A micro servo moves a helicopter's swashplate through this lever. Each set has one fitted and three spare, 200,000 a year. Users change them in the field.

Datum: output axis, z = 0 at the lever's underside, in mm.
- Output shaft: 15-tooth spline, Ø3.9 over the teeth, Ø3.5 at the root, end face at z 2.5. The lever sits on that face without play.
- Retaining screw: 1.7 thread, 4.5 long, washer head Ø4.0, bearing at z 3.5.
- Servo cover: top at z −0.3 round the shaft, within radius 2.6; a ridge at the same height runs out to 6.7.
- Ball stud, 6.7 from the axis: M1.4 thread 3.1 long, flange Ø2.3 seated at z 3.5, ball centre at z 5.2.
- The link pulls 7.5 N sideways on the ball at stall; at 45° it also pulls 7.5 N along the lever.

A push fit that users take off and refit wants a tough, slightly springy plastic, so the lever is moulded in acetal. The socket is 0.02 mm under the spline's size and 2.5 mm deep, with a lead-in. At stall its 15 teeth share 27 N, only a few MPa.

The hub is 5.6 mm across and 3.5 mm high, which leaves about 0.8 mm of wall round the spline and a full seat for the washer head. A 1.8 mm hole passes the screw.

Between hub and tip the arm narrows to 3.2 mm and is 1.7 mm thick. Both pulls together stress it there to about 23 MPa. Blends of 2 mm radius lead into both ends.

The tip has a 4.1 mm boss, 3.1 mm deep, to give the stud thread its full length. It ends 0.4 mm above the hub's underside, clear of the ridge. The stud's hole is cored small, then drilled and tapped.

CAD program (OpenSCAD, mm):

```openscad
// Horn.

$fn = 96;

EDGE = 0.2;
LEAD_IN = 0.1;
LEAD_IN_DEPTH = 0.3;
// sub-micro servo spline, 15 teeth
SPLINE_D = 3.9;
SPLINE_ROOT = 3.5;
SPLINE_TEETH = 15;
SPLINE_DEPTH = 2.5;
HUB_D = 5.6;
HUB_HEIGHT = 3.5;
HORN_REACH = 6.7;
ARM_THICK = 1.7;
TIP_D = 4.5;
WAIST = 3.2;
TIP_BOSS_D = 4.1;
TIP_HEIGHT = 3.1;
WAIST_BLEND = 2.0;
HORN_HOLE = 1.8;
HORN_DRAFT = 1;
SPLINE_GRIP = 0.02;  // a push fit, so that the horn has no play
STUD_D = 1.4;
eps = 0.01;

stud_hole = STUD_D;
arm_z = HUB_HEIGHT - ARM_THICK;
boss = TIP_HEIGHT - ARM_THICK;
slope = tan(HORN_DRAFT);

function polar(radius, angle) = radius * [cos(angle), sin(angle)];

// Points along an arc; skip = 1 leaves out both ends.
function arc(centre, radius, start, end, skip = 0) =
    let (n = ceil(abs(end - start) / 360 * $fn))
    [for (i = [skip : n - skip]) centre + polar(radius, start + (end - start) * i / n)];

module spline_outline(play = 0) {
    step = 360 / SPLINE_TEETH;
    tooth = [[SPLINE_ROOT, -0.4], [SPLINE_D, -0.12], [SPLINE_D, 0.12], [SPLINE_ROOT, 0.4]];
    polygon([for (k = [0 : SPLINE_TEETH - 1], t = tooth) polar((t[0] + play) / 2, (k + t[1]) * step)]);
}

// A drafted wall with a rounded end, as [inset, distance from the widest section].
function drafted(height) =
    let (centre = slope * (height - EDGE) + EDGE / cos(HORN_DRAFT), n = 16)
    concat([[0, 0]], [
        for (i = [0 : n])
            let (a = HORN_DRAFT + (90 - HORN_DRAFT) * i / n)
            [centre - EDGE * cos(a), height - EDGE + EDGE * sin(a)]
    ]);

// Hub and tip circles, blended into the waist, all moved inwards by inset.
function horn_outline(inset) =
    let (
        y = WAIST / 2 + WAIST_BLEND,
        hub_reach = HUB_D / 2 + WAIST_BLEND,
        tip_reach = TIP_D / 2 + WAIST_BLEND,
        hub_a = asin(y / hub_reach),
        tip_a = asin(y / tip_reach),
        hub_x = hub_reach * cos(hub_a),
        tip_x = HORN_REACH - tip_reach * cos(tip_a),
        blend = WAIST_BLEND + inset
    )
    concat(
        arc([HORN_REACH, 0], TIP_D / 2 - inset, tip_a - 180, 180 - tip_a, skip = 1),
        arc([tip_x, y], blend, -tip_a, -90),
        arc([hub_x, y], blend, -90, hub_a - 180),
        arc([0, 0], HUB_D / 2 - inset, hub_a, 360 - hub_a, skip = 1),
        arc([hub_x, -y], blend, 180 - hub_a, 90),
        arc([tip_x, -y], blend, 90, tip_a)
    );

module arm() {
    wall = drafted(ARM_THICK);
    n = len(horn_outline(0));
    top = len(wall) - 1;
    polyhedron(
        points = [for (w = wall, p = horn_outline(w[0])) [p[0], p[1], w[1]]],
        faces = concat(
            [[for (i = [0 : n - 1]) i]],
            [[for (i = [n - 1 : -1 : 0]) top * n + i]],
            [for (j = [0 : top - 1], i = [0 : n - 1])
                let (k = (i + 1) % n)
                [j * n + i, (j + 1) * n + i, (j + 1) * n + k, j * n + k]]
        )
    );
}

// A round boss that hangs down from the arm.
module round_boss(d, height) {
    rotate_extrude()
        polygon(concat(
            [[0, eps]],
            [for (w = drafted(height)) [d / 2 - w[0], -w[1]]],
            [[0, -height]]
        ));
}

difference() {
    translate([0, 0, arm_z]) {
        arm();
        round_boss(HUB_D, arm_z);
        translate([HORN_REACH, 0, 0])
            round_boss(TIP_BOSS_D, boss);
    }

    // socket for the 15-tooth output spline
    translate([0, 0, -eps])
        linear_extrude(SPLINE_DEPTH + eps)
            spline_outline(play = -SPLINE_GRIP);
    lead_r1 = SPLINE_D / 2 + LEAD_IN;
    lead_r2 = SPLINE_ROOT / 2 - LEAD_IN;
    translate([0, 0, -eps])
        cylinder(
            h = LEAD_IN_DEPTH + eps,
            r1 = lead_r1 + eps * (lead_r1 - lead_r2) / LEAD_IN_DEPTH,
            r2 = lead_r2
        );
    translate([0, 0, -eps])
        cylinder(h = HUB_HEIGHT + 2 * eps, d = HORN_HOLE);
    translate([HORN_REACH, 0, -eps])
        cylinder(h = HUB_HEIGHT + 2 * eps, d = stud_hole);
}
```
